Two small servos in a robot's forearm each drive a wrist joint by a toothed belt. This piece mounts one servo in a side window and lets the belt be tensioned. Sizes are from the motor's axis, with x along the belt.

- Window: 44 mm along x and 46 across. M4 threads in the casting lie at x ±11 and ±29.5 across.
- Motor: a 40 mm square flange that hangs inside the window, with a 30 mm pilot 1.7 mm high. Two M4 screws come from the motor's side, at 45° on a 46 mm circle.
- The belt needs 3 mm of adjustment in all, and pulls with up to 150 N.
- The pulley's flange turns 6.7 mm above the casting's face.
- The space is closed by a cover. At one of the two motors, two of the cover's screw bosses stand on the casting beside the plate. They are 12 mm across, at x -27.6 (away from the driven pulley) and ±33.6 across.
- 120 a year.

The pulley leaves 6.7 mm above the casting, so a flat plate fits and a bracket doesn't. S235, 4 mm thick, leaves 2.7 mm under the pulley and gives the motor's M4 screws 4 mm of thread. It is laser-cut, tapped and zinc-plated.

The outline is 42 x 70 mm. It bridges the window across the belt and rests on 12 mm of casting at each end.

Four slots, 4.5 mm wide with 3 mm between their end centres, run along the belt. The motor slides 1.5 mm either way, and the four screws then hold it by friction. Its 40 mm flange still clears the 44 mm window at both ends of the slide.

The plate's corners have a radius of 10 mm to clear the cover. At the motor beside the bosses, the full 1.5 mm of slide away from the driven pulley would run 5 mm corners 0.3 mm into them. With 10 mm, 1.4 mm is left there, and the slots keep 3 mm of steel toward the corners.

The middle hole is 30.2 mm, so the pilot centres the motor with 0.1 mm of play all round.

The model, in build123d:

```python
"""Motor plate. Its slots tension the belt."""

from functools import cache
from typing import NamedTuple
from build123d import *

UP = Location()
CLEAR = {3: 3.4, 4: 4.5, 5: 5.5, 6: 6.6, 8: 9, 10: 11, 12: 13.5, 16: 17.5}


class Bolts(NamedTuple):
    """A bolt circle about Z."""
    count: int
    pcd: float
    m: int
    start: float = 0

    def at(self, z, facing=UP):
        return [Rot(0, 0, self.start + 360 * k / self.count) * Pos(self.pcd / 2, 0, z) * facing for k in range(self.count)]


class Servo(NamedTuple):
    square: float
    pilot: float
    bolts: Bolts
    flange: float
    shaft: float
    shaft_length: float
    stator: float
    brake: float
    encoder: float


def grid(xs, ys, z=0, facing=UP):
    return [Pos(x, y, z) * facing for x in xs for y in ys]


def spaced(count, pitch):
    return [(k - (count - 1) / 2) * pitch for k in range(count)]


SMALL_SERVO = Servo(40, 30, Bolts(2, 46, 4, 45), 5, 8, 22, 52, 27, 21)
MOTOR_PLATE = (42, 70)
MOTOR_PLATE_T = 4
MOTOR_PLATE_SCREWS = grid(spaced(2, 22), spaced(2, 59))


def profile(*points):
    """The half section (radius, z) of a round body."""
    with BuildSketch(Plane.XZ) as half:
        Polygon(*points, align=None)
    return half.sketch


@cache
def bore(*steps, lead=0.5):
    """A cutter that goes down from z = 0 in steps of (diameter, depth), with a lead-in at its mouth."""
    points = [(0, 0), (steps[0][0] / 2 + lead, 0)] + [(steps[0][0] / 2, -lead)] * bool(lead)
    for (d, depth), below in zip(steps, [*steps[1:], (0,)]):
        points += [(d / 2, -depth), (below[0] / 2, -depth)]
    with BuildPart() as cutter:
        revolve(profile(*points), Axis.Z)
    return cutter.part


def hole(d, depth):
    return bore((d, depth), lead=0)


def cut(cutter, places):
    with Locations(*places):
        add(cutter, mode=Mode.SUBTRACT)


SLOT = 3

with BuildPart() as part:
    with BuildSketch():
        RectangleRounded(*MOTOR_PLATE, 10)  # clears the cover's bosses at the end of the slide
        Circle(SMALL_SERVO.pilot / 2 + 0.1, mode=Mode.SUBTRACT)
        with Locations(*MOTOR_PLATE_SCREWS):
            SlotCenterToCenter(SLOT, CLEAR[4], mode=Mode.SUBTRACT)
    extrude(amount=MOTOR_PLATE_T)
    cut(hole(4, MOTOR_PLATE_T), SMALL_SERVO.bolts.at(MOTOR_PLATE_T))

result = part.part
```
